- Carries one motor of a quadcopter; two of this hand per aircraft, 6,000 a year.
- Datum: aircraft centre, u along the arm, v across it, in mm.
- The root is clamped between two flat plates 7.5 apart, which reach out to u 40. M3 screws at (21.6, 0), (33, 0) and (46.7, 29.0).
- Three other roots meet it at the centre, so it keeps to its own quadrant, between the directions 45 degrees either side of u.
- At the rear arm a battery lead 4.2 thick runs beside the root, at the arms' height. Its middle is 4 from the quadrant's border on the +v side, from 24 out from the centre, and the root must leave it room.
- Air must pass up through the root near the centre.
- Motor axis at u 210: four M3 screws on a 19 circle, at 45 degrees to the arm. The shaft's end screw, head 7.5 across, is reached from below.
- A wire cover 10 wide is stuck along the top.
- Thrust is 35 N upward; the tip may lift 3.5.
- Mass under 55 g.

The arm has to be stiff at under 55 g, so it is milled from 7.5 mm 7075-T6 plate and pocketed from below. The top stays closed, 1 mm thick, as a seat for the wire cover.

Nine triangular bays leave zigzag ribs between the side walls. The walls thin from 3 mm at the root towards 1.4 mm at the motor, as the bending moment falls. At u 52 the section has about 290 mm⁴, so 35 N × 158 mm gives 81 MPa. With 260 mm⁴ on average over the 170 mm beyond the plates, and 71.7 GPa, the tip lifts 3.1 mm. The arm weighs about 49 g.

The root turns along the body to reach the third screw, which spreads the clamping well off the arm's axis. Two windows go right through it; the one by the centre passes the air. Near the centre each root stops 0.1 mm short of its quadrant's borders, so the four never jam. From 15 mm out the edge on the +v side is set back 7.5 mm from the border, which clears the battery lead by 7.5 − 4 − 2.1 = 1.4 mm.

Under the motor a cross-shaped pocket leaves metal round the four screws, and a 9 mm hole gives access to the shaft screw.

The part in CadQuery (millimetres):

```python
"""Arm A."""

import math
import cadquery as cq

ARM_T = 7.5
M3_CLEAR = 3.2
REACH = 210  # half the motor diagonal
ARM_W = 15
SIDE_X, WAIST_X, CHANNEL_X = 17.3, 17.3, 7.5
ROOT_Y, ROOT_GAP = 57.5, 0.1
CLAMP_AT = 33
STACK = 30.5  # flight stack pattern, 30.5 square
POST_X = 12.5
POST_Y = 53.5
ARM_EDGE = ARM_W / math.sqrt(2)  # where an arm's edge crosses the axes
MOTOR_PAD = [(-25, -7.5, 25), (-6, -14.2, 20), (14, -14.6, 13), (14, 4.5, 7), (23.8, 13.3, 1), (3, 16.8, 40), (-25, 7.5, 25)]
MOTOR_PCD, SHAFT_ROOM = 19, 9  # four M3 on a circle of 19
ARM_ROOF, ROOT_WALL, TIP_WALL, POCKET_R = 1, 3, 1.4, 1.6
BAY_FIRST, BAY_PITCH, BAY_COUNT, BAY_RIB = 52, 15, 9, 1.8  # triangular bays between zigzag ribs; the rib is measured along the arm
PAD_POCKET = [(-22, -5.6), (-11.2, -10), (-11.2, 9.4), (-22, 6.4)]  # from the motor's axis
CROSS_W, CROSS_REACH, BOSS_R = 6.8, (12.2, 13.6, 10, 12.6), 3.3  # the pocket between the motor screws' bosses, anticlockwise from the tip
ROOT_WINDOWS = [[(2.1, 2.1), (15.3, 2.1), (15.3, 9), (9.7, 14.3), (2.1, 6.7)], [(9.5, 21.5), (15.6, 27.6), (15.6, 49.5), (9.5, 49.5)]]


def outline(corners):
    """A closed wire of straight lines through corners (x, y) or (x, y, radius)."""
    points = [cq.Vector(c[0], c[1]) for c in corners]
    path = cq.Workplane("XY")
    for k, corner in enumerate(corners):
        here, radius = points[k], corner[2] if len(corner) > 2 else 0
        back, on = (points[k - 1] - here).normalized(), (points[(k + 1) % len(points)] - here).normalized()
        half = back.getAngle(on) / 2
        tangent = radius / math.tan(half)
        start = here + back * tangent
        path = path.lineTo(start.x, start.y) if k else path.moveTo(start.x, start.y)
        if radius:
            middle = here + (back + on).normalized() * (radius / math.sin(half) - radius)
            end = here + on * tangent
            path = path.threePointArc((middle.x, middle.y), (end.x, end.y))
    return path.close()


def turned(corners, angle):
    c, s = math.cos(math.radians(angle)), math.sin(math.radians(angle))
    return [(p[0] * c - p[1] * s, p[0] * s + p[1] * c, *p[2:]) for p in corners]


STACK_HOLE = (STACK / 2, STACK / 2)
CLAMP_HOLE = turned([(CLAMP_AT, 0)], 45)[0]
POST_HOLE = (POST_X, POST_Y)
MOTOR_HOLES = [turned([(MOTOR_PCD / 2, 0)], 45 + 90 * k)[0] for k in range(4)]
WAIST_R = 13
ARMPIT_R = 3.5
WAIST = (WAIST_X, WAIST_X - ARM_EDGE, WAIST_R)


def arm_bay(k):
    """The corners of one bay; the walls thin out towards the motor."""
    apex, hand, foot = BAY_FIRST + BAY_PITCH * k, (-1) ** k, BAY_PITCH - BAY_RIB
    wall = lambda x: ROOT_WALL + (TIP_WALL - ROOT_WALL) * (x - BAY_FIRST + BAY_PITCH) / (BAY_PITCH * (BAY_COUNT + 1))
    return [(x, way * (ARM_W / 2 - wall(x))) for x, way in ((apex - foot, -hand), (apex + foot, -hand), (apex, hand))]


def rounded(corners):
    return outline([c if len(c) > 2 else (*c, POCKET_R) for c in corners])


ARM_HOLES = turned([STACK_HOLE, CLAMP_HOLE, POST_HOLE], -45) + [(REACH + u, v) for u, v in MOTOR_HOLES]
CROSS = [c for k, reach in enumerate(CROSS_REACH) for c in turned([(reach, -CROSS_W / 2), (reach, CROSS_W / 2), (CROSS_W / 2, CROSS_W / 2, BOSS_R)], 90 * k)]


def make_arm_a():
    """Lies along x, from the aircraft's middle."""
    root = [(SIDE_X, SIDE_X + ARM_EDGE, ARMPIT_R), (SIDE_X, ROOT_Y, 3), (CHANNEL_X, ROOT_Y, 2), (CHANNEL_X, 15, 4), (ROOT_GAP, 7.5, 2), (ROOT_GAP, ROOT_GAP, 2),
            (WAIST_X, ROOT_GAP, 0.5), WAIST]  # the four roots meet in the middle
    arm = outline(turned(root, -45) + [(REACH + u, v, r) for u, v, r in MOTOR_PAD]).extrude(ARM_T)
    for k in range(BAY_COUNT):
        arm = arm.cut(rounded(arm_bay(k)).extrude(ARM_T - ARM_ROOF))
    for corners in (PAD_POCKET, CROSS):
        arm = arm.cut(rounded(corners).extrude(ARM_T - ARM_ROOF).translate((REACH, 0, 0)))
    for window in ROOT_WINDOWS:
        arm = arm.cut(rounded(turned(window, -45)).extrude(ARM_T))
    arm = arm.cut(cq.Workplane("XY").pushPoints(ARM_HOLES).circle(M3_CLEAR / 2).extrude(ARM_T))
    return arm.cut(cq.Workplane("XY").center(REACH, 0).circle(SHAFT_ROOM / 2).extrude(ARM_T))


result = make_arm_a()
```
